A signal column needs a lid that closes its top joint and comes off by hand, in gloves, with a 30° turn of up to 2 N m. All heights count up from the lid's lower rim.

- A lock ring is fixed inside: 54.1 mm across at 4.5 mm, tapering to 53.9 mm at its top face, 9.8 mm. Its keyway, 2.2 mm wide at 130°, reaches in to radius 26 mm and starts at 7 mm.
- A 2 mm O-ring lies on a 51.2 mm seat between 0.9 and 3.5 mm, and must be squeezed 15 to 25%.
- Six spring contacts, with crests at radius 13.5 mm, need a stop at 9.8 mm. Each presses with about 1 N.
- The module below has a line at 75° for "locked" and one at 105° for "open".
- Water jets, soapy water, -10 to +40 °C.
- 20,000 a year; matching collars are 60 mm across.

The lid has to seal, hold the lock ring and give a gloved hand some grip. PC is tough and stands soapy water. Nothing is undercut, so a two-plate injection mould makes it.

The mouth flares from 54.1 to 55.6 mm at 15°. It leads the O-ring in and leaves 1.5 to 1.7 mm for the 2 mm cord. Above it, the bore follows the ring's taper to a seat at 9.8 mm, and a 2 mm key just below the seat sets the ring's angle.

A ring rib under the top stops the contacts at 9.8 mm. It is 1.5 mm thick against a 2.5 mm top, to avoid a sink mark on the visible face.

Outside, 180 V grooves, 0.3 mm deep, give grip on a band 10 mm high and 60 mm across. They follow the draft, so they draw with the mould. A bevel leads to the flat top at 13.5 mm. A sunk mark at 75° shows when the lid is locked.

The part in CadQuery (millimetres):

```python
"""Cap."""

import cadquery as cq
from math import radians, tan

collar_r = 30
band_h = 10
ribs, rib_gap, rib_depth = 180, 0.9, 0.3
cap_h, cap_top_r = 13.5, 26.5
wall, draft = 2.5, 0.8
lean = tan(radians(draft))
mouth_r, flare_r, flare_h = 27.1, 27.8, 2.7  # the flare leads the O-ring in and bears on it, which preloads the lock ring
play = 0.2
lug_z = 7
key_w, key_angle = 2, 130
locked_angle = 75
mark_w = 2.1
mark_depth = 0.3
crest_r = 13.5
rib_t = 1.5
pad_z = 9.8
contact_board_r = 24.6
lock_r = mouth_r - pad_z * lean


def mark(angle, r, top_z, length):
    """A sunk line that runs out at the top of a wall."""
    floor_r, run = r - mark_depth, length * lean
    return (
        cq.Workplane("XZ")
        .polyline([(floor_r, top_z), (floor_r + 1, top_z),
                   (floor_r + 1 + run, top_z - length), (floor_r + run, top_z - length)])
        .close()
        .extrude(mark_w / 2, both=True)
        .rotate((0, 0, 0), (0, 0, 1), angle)
    )


def collar_mark():
    return mark(locked_angle, collar_r - rib_depth, band_h + 1, band_h + 2)


def grip_groove():
    """The V groove between two ribs."""
    profile = cq.Wire.makePolygon(
        [cq.Vector(collar_r - rib_depth, 0, -1),
         cq.Vector(collar_r + rib_depth, -rib_gap, -1),
         cq.Vector(collar_r + rib_depth, rib_gap, -1)],
        close=True,
    )
    return cq.Solid.extrudeLinear(profile, [], cq.Vector(-lean, 0, 1) * (band_h + 2))


def socket(depth):
    """The room in a collar: mouth for the O-ring, keyed seat for the lock ring, and a pocket above it."""
    pocket_r = contact_board_r + play
    key = (
        cq.Workplane("XY")
        .box(key_w, key_w, pad_z - lug_z - play, centered=(True, True, False))
        .translate((mouth_r, 0, lug_z + play))
        .rotate((0, 0, 0), (0, 0, 1), key_angle)
    )
    return (
        cq.Workplane("XZ")
        .polyline([(0, 0), (flare_r, 0), (mouth_r - flare_h * lean, flare_h), (lock_r, pad_z), (pocket_r, pad_z),
                   (pocket_r - (depth - pad_z) * lean, depth), (0, depth)])
        .close()
        .revolve()
        .cut(key)
    )


depth, groove = cap_h - wall, grip_groove()
cap = (
    cq.Workplane("XZ")
    .polyline([(0, 0), (collar_r, 0), (collar_r - band_h * lean, band_h), (cap_top_r, cap_h), (0, cap_h)])
    .close()
    .revolve()
    .faces(">Z").edges().fillet(2)
    .cut(socket(depth))
)
cap = (
    cap.edges(cq.selectors.BoxSelector((-collar_r, -collar_r, depth - play), (collar_r, collar_r, depth + play)))
    .fillet(1)
    .cut(collar_mark())
)

# ring rib on which the top contacts bear
crest_t = rib_t - 2 * (depth - pad_z) / tan(radians(88))
ring_rib = (
    cq.Workplane("XZ")
    .polyline([(crest_r - crest_t / 2, pad_z), (crest_r + crest_t / 2, pad_z),
               (crest_r + rib_t / 2, depth), (crest_r - rib_t / 2, depth)])
    .close()
    .revolve()
)
cap = cap.union(ring_rib)

grooves = [groove.moved(cq.Location((0, 0, 0), (0, 0, 1), i * 360 / ribs)) for i in range(ribs)]
result = cq.Workplane(obj=cap.val().cut(*grooves))
```
